We need the shin of a walking robot's leg: it carries the knee servo and stands on the floor. It is used on indoor benches, six to a robot, 1,200 a year, the same piece for left and right legs.

Datum: knee axis at the origin, x away from the body, y up.

- Servo: case 20 mm wide (x) and 40.4 mm high, its middle at (0, 10.1). Its ears bear on one face of the shin and the case passes through.
- M4 ear bolts at (±5, 34.85) and (±5, -14.65).
- The servo's lead grommet juts 2.5 mm from the case's lower end, behind the shin.
- The foot is a round tip centred on (23.5, -102), touching the floor over a range of leg angles.
- Loads at the tip: 11 N upward, and 5 N square to the shin's face when a foot drags.
- Light, as the servos lift it at every step.

A flat plate does the whole job, and turned over it fits the other side. It is 3 mm 5052-H32, laser-cut, tumbled and anodised.

The servo can't drop through a closed window: its grommet makes it 42.9 mm long against a 41 mm opening. So the opening is a notch, open towards the body, and the case slides in sideways with the grommet behind the plate. The arms above and below the notch are about 8.5 mm wide and take two ear bolts each, in 4.4 mm holes.

From the shoulder an outer arc of 145 mm radius runs down to a tip of 4 mm radius, which rolls on the floor as the leg leans. The inner edge is hollowed to 90 mm radius, leaving about 14 mm of width 60 mm below the knee.

Two slots save weight. Beside the lower end of the larger one some 16 mm of width remains; 5 N x 78 mm bends it at about 16 MPa, so the slot costs no useful strength.

The part in CadQuery (millimetres):

```python
"""Claw. The knee axis is the origin; the servo stands in a notch that is open to the inside, its long end up."""

import math
import cadquery as cq

SERVO_L, SERVO_W = 40.4, 20
SERVO_OFFSET = 10.1  # from the middle of the case to the output
EAR_HOLE = 4.4
EAR_PITCH = (49.5, 10)
WINDOW = SERVO_L + 0.6  # gap that takes the case
PLATE_T = 3
CORNER_R = 2
BRACKET_L = 58
CLAW_TIP, CLAW_TIP_R = (23.5, -102), 4  # from the knee axis
CLAW_SHOULDER, CLAW_OUTER_R, CLAW_SHOULDER_R = (17.5, 39), 145, 10
CLAW_WAIST, CLAW_INNER_R, CLAW_THROAT_R = (26.5, -60), 90, 20
CLAW_SLOTS = [((21, -7), (28, -28), 6.5), ((15.5, 24), (15.5, 3), 4)]  # ends and width


def meet(a, ra, b, rb):
    """The point at ra from a and at rb from b that lies left of the line from a to b."""
    a, span = cq.Vector(a), cq.Vector(b) - cq.Vector(a)
    along = (ra**2 - rb**2 + span.Length**2) / (2 * span.Length)
    way = span.normalized()
    return a + way * along + cq.Vector(-way.y, way.x) * math.sqrt(ra**2 - along**2)


def toward(a, b, distance):
    a = cq.Vector(a)
    point = a + (cq.Vector(b) - a).normalized() * distance
    return (point.x, point.y)


def corners(plate, *points):
    upright = plate.edges("|Z")
    return plate.newObject(
        [upright.edges(cq.selectors.NearestToPointSelector((x, y, PLATE_T / 2))).val() for x, y in points]
    )


def ear_holes(middle=0):
    """Centres of the four holes in a servo's ears, about the middle of its case."""
    return [(middle + i * EAR_PITCH[0] / 2, j * EAR_PITCH[1] / 2) for i in (-1, 1) for j in (-1, 1)]


outer = meet(CLAW_TIP, CLAW_OUTER_R - CLAW_TIP_R, CLAW_SHOULDER, CLAW_OUTER_R)
inner = meet(CLAW_TIP, CLAW_INNER_R + CLAW_TIP_R, CLAW_WAIST, CLAW_INNER_R)
heel, toe = toward(CLAW_TIP, inner, CLAW_TIP_R), toward(CLAW_TIP, outer, -CLAW_TIP_R)
edge, top, under = -SERVO_W / 2, CLAW_SHOULDER[1], SERVO_OFFSET - BRACKET_L / 2
throat = (inner.x + math.sqrt(CLAW_INNER_R**2 - (under - inner.y) ** 2), under)
notch = [(edge, SERVO_OFFSET - WINDOW / 2), (edge, SERVO_OFFSET + WINDOW / 2)]

claw = (
    cq.Workplane("XY")
    .moveTo(*CLAW_SHOULDER)
    .lineTo(edge, top)
    .lineTo(edge, under)
    .lineTo(*throat)
    .radiusArc(heel, CLAW_INNER_R)
    .threePointArc((CLAW_TIP[0], CLAW_TIP[1] - CLAW_TIP_R), toe)
    .radiusArc(CLAW_SHOULDER, -CLAW_OUTER_R)
    .close()
    .extrude(PLATE_T)
)
claw = corners(claw, throat).fillet(CLAW_THROAT_R)
claw = corners(claw, CLAW_SHOULDER).fillet(CLAW_SHOULDER_R)
claw = claw.cut(
    cq.Workplane("XY", origin=(0, SERVO_OFFSET, 0)).rect(SERVO_W + 0.6, WINDOW).extrude(PLATE_T)
)
claw = corners(claw, (edge, top), (edge, under), *notch).fillet(CORNER_R)
claw = claw.cut(
    cq.Workplane("XY")
    .pushPoints([(y, x) for x, y in ear_holes(SERVO_OFFSET)])
    .circle(EAR_HOLE / 2)
    .extrude(PLATE_T)
)
for (ax, ay), (bx, by), width in CLAW_SLOTS:
    length = math.hypot(bx - ax, by - ay) + width
    angle = math.degrees(math.atan2(by - ay, bx - ax))
    claw = claw.cut(
        cq.Workplane("XY", origin=((ax + bx) / 2, (ay + by) / 2, 0))
        .slot2D(length, width, angle)
        .extrude(PLATE_T)
    )

result = claw
```
